Door for one air breaker's bay. Measure from the section's left side and from the seam under the door.

**Room:** neighbouring doors begin at 600 mm to the right, 882 mm above and 2 mm below. The face is flush with theirs, 22 mm in front of the frame.

**Hinges and locks:** hinge axis at 17 mm, 7 mm behind the face, knuckles at heights 120 and 760. Two M22 locks with 20 mm flats at (552, 160) and (552, 720).

**Breaker:** its bezel, 350 × 412 mm with a neck of 315 × 377, is centred at (349, 310). Four ST4.8 screws sit at ±165, ±150 from there.

**Instruments, about 2 kg with bezel and locks:** four 96 mm meters (92 mm cut-outs) at height 795, at 135, 247, 359 and 471. 22 mm devices at (222, 645), (303, 645), (384, 645), (222, 705), (384, 705) and (473, 675).

Indoor, IP30. 400 a year.

Openings take almost a third of this door's face, so its stiffness has to come from its rim. It is a pan, 586 × 876 mm, with flanges 20 mm deep all round, laser-cut and folded from 2 mm DC01 steel and powder-coated. The side flanges lap over the ends of the other two, which closes the corners. The pan leaves 4 mm to the neighbouring doors and 2 mm to the frame behind it.

The breaker's window is 316 × 378 mm, 0.5 mm clear of the bezel's neck on each side. The bezel covers its edge by 17 mm all round. Its four screws pass through 5.5 mm holes.

The meters' 92 mm cut-outs leave bars of 20 mm between them. Lamps, buttons and switches share one hole size, 22.4 mm. The locks' holes are 22.5 mm with flats 20.2 mm apart, so that a lock cannot turn with its key.

With its instruments the door weighs some 8.5 kg. Its hinges are 640 mm apart, so each takes 8.5 × 9.81 × 286 / 640 = 37 N sideways.

The part in FreeCAD (millimetres):

```python
"""Breaker door."""

import math

import FreeCAD as App
import Part
from FreeCAD import Vector

Z = Vector(0, 0, 1)
SHEET = 2
CLEAR_4_8 = 5.5
DOOR_DEPTH = 20
SEAM = 4
DOOR_EDGE, COLUMN_SEAM = 10, 598
UNIT_W = COLUMN_SEAM - SEAM / 2 - DOOR_EDGE
UNIT_X = DOOR_EDGE + UNIT_W / 2
UNITS_Z = 180
UNITS_TOP = 1940
BREAKER_BAY = (UNITS_TOP - UNITS_Z) // 2
LOCK_X = 552
BREAKER_LOCKS = (160, 720)
LOCK_D = 22
LOCK_FLATS = 20
METER_CUT = 92
METER_PITCH = 112
METER_Z = 795
METER_XS = tuple(UNIT_X + (k - 1.5) * METER_PITCH for k in range(4))
DEVICE_HOLE = 22.4
DEVICE_XS = (UNIT_X - 81, UNIT_X + 81)
LAMP_Z = 705
BUTTON_Z = 645
CAM_SWITCH_AT = (473, 675)
ACB_X = 349
ACB_Z = 310
BEZEL_W = 350
BEZEL_H = 412
BEZEL_RIM = 20
BEZEL_SCREWS = [(i * (BEZEL_W / 2 - 10), j * 150) for i in (-1, 1) for j in (-1, 1)]


def block(x0, y0, z0, x1, y1, z1):
    """A box between two corners."""
    return Part.makeBox(x1 - x0, y1 - y0, z1 - z0, Vector(x0, y0, z0))


def about(x, y, width, height):
    """The corners of a rectangle with its middle at x, y."""
    return x - width / 2, y - height / 2, x + width / 2, y + height / 2


def windows(boxes, depth=30):
    return [block(x0, y0, -depth, x1, y1, depth) for x0, y0, x1, y1 in boxes]


def drill(diameter, points, depth=30):
    """Holes that reach depth to both sides of a plane."""
    return [Part.makeCylinder(diameter / 2, 2 * depth, Vector(x, y, -depth)) for x, y in points]


def flange(start, end, height, t, outer):
    """A square bend of that outer radius with its leg, on the edge from start to end of a flat that lies to its left."""
    start = Vector(*start, 0)
    run = Vector(*end, 0) - start
    outward = run.cross(Z).normalize()

    def at(u, v):
        return start + outward * u - Z * v

    inner = outer - t
    s = math.sqrt(0.5)
    section = Part.Wire([
        Part.Arc(at(0, 0), at(outer * s, outer - outer * s), at(outer, outer)).toShape(),
        Part.makeLine(at(outer, outer), at(outer, height)),
        Part.makeLine(at(outer, height), at(inner, height)),
        Part.makeLine(at(inner, height), at(inner, outer)),
        Part.Arc(at(inner, outer), at(inner * s, outer - inner * s), at(0, t)).toShape(),
        Part.makeLine(at(0, t), at(0, 0)),
    ])
    return Part.Face(section).extrude(run)


def pan(x0, y0, x1, y1, t, left=0, right=0, low=0, high=0, radius=None):
    """A sheet of these outside sizes, with a flange of the given height on each named edge; the inside radius is t unless given."""
    outer = (radius or t) + t
    x0, y0, x1, y1 = x0 + outer * bool(left), y0 + outer * bool(low), x1 - outer * bool(right), y1 - outer * bool(high)
    solids = [block(x0, y0, -t, x1, y1, 0)]
    corners = [(x0, y0), (x1, y0), (x1, y1), (x0, y1), (x0, y0)]
    for start, end, height in zip(corners, corners[1:], (low, right, high, left)):
        if height:
            solids.append(flange(start, end, height, t, outer))
    return solids


def closed_pan(x0, y0, x1, y1, depth):
    """A pan whose side flanges lap over the ends of the other two."""
    solids = pan(x0, y0, x1, y1, SHEET, depth, depth, depth, depth)
    for x in (x0, x1 - SHEET):
        solids.append(block(x, y0, -depth, x + SHEET, y1, -2.5 * SHEET))
    for y in (y0, y1 - SHEET):
        solids.append(block(x0 + SHEET + 0.4, y, -depth, x1 - SHEET - 0.4, y + SHEET, -2.5 * SHEET))
    return solids[0].multiFuse(solids[1:]).removeSplitter()


def door_leaf(x0, x1, z0, z1, locks):
    """The pan between two seams, with a flatted hole for each lock."""
    leaf = closed_pan(x0, z0 + SEAM / 2, x1, z1 - SEAM / 2, DOOR_DEPTH)
    rounds = drill(LOCK_D + 0.5, locks)
    flats = windows([about(*lock, LOCK_FLATS + 0.2, LOCK_FLATS + 0.2) for lock in locks])
    for hole, flat in zip(rounds, flats):
        leaf = leaf.cut(hole.common(flat))
    return leaf


door = door_leaf(DOOR_EDGE, DOOR_EDGE + UNIT_W, 0, BREAKER_BAY, [(LOCK_X, z) for z in BREAKER_LOCKS])
cuts = windows([about(x, METER_Z, METER_CUT, METER_CUT) for x in METER_XS])
cuts += windows([about(ACB_X, ACB_Z, BEZEL_W - 2 * BEZEL_RIM + 6, BEZEL_H - 2 * BEZEL_RIM + 6)])
cuts += drill(DEVICE_HOLE, [*((x, z) for x in DEVICE_XS for z in (LAMP_Z, BUTTON_Z)), (UNIT_X, BUTTON_Z), CAM_SWITCH_AT])
cuts += drill(CLEAR_4_8, [(ACB_X + x, ACB_Z + z) for x, z in BEZEL_SCREWS])

result = door.cut(cuts)
Part.show(result)
```
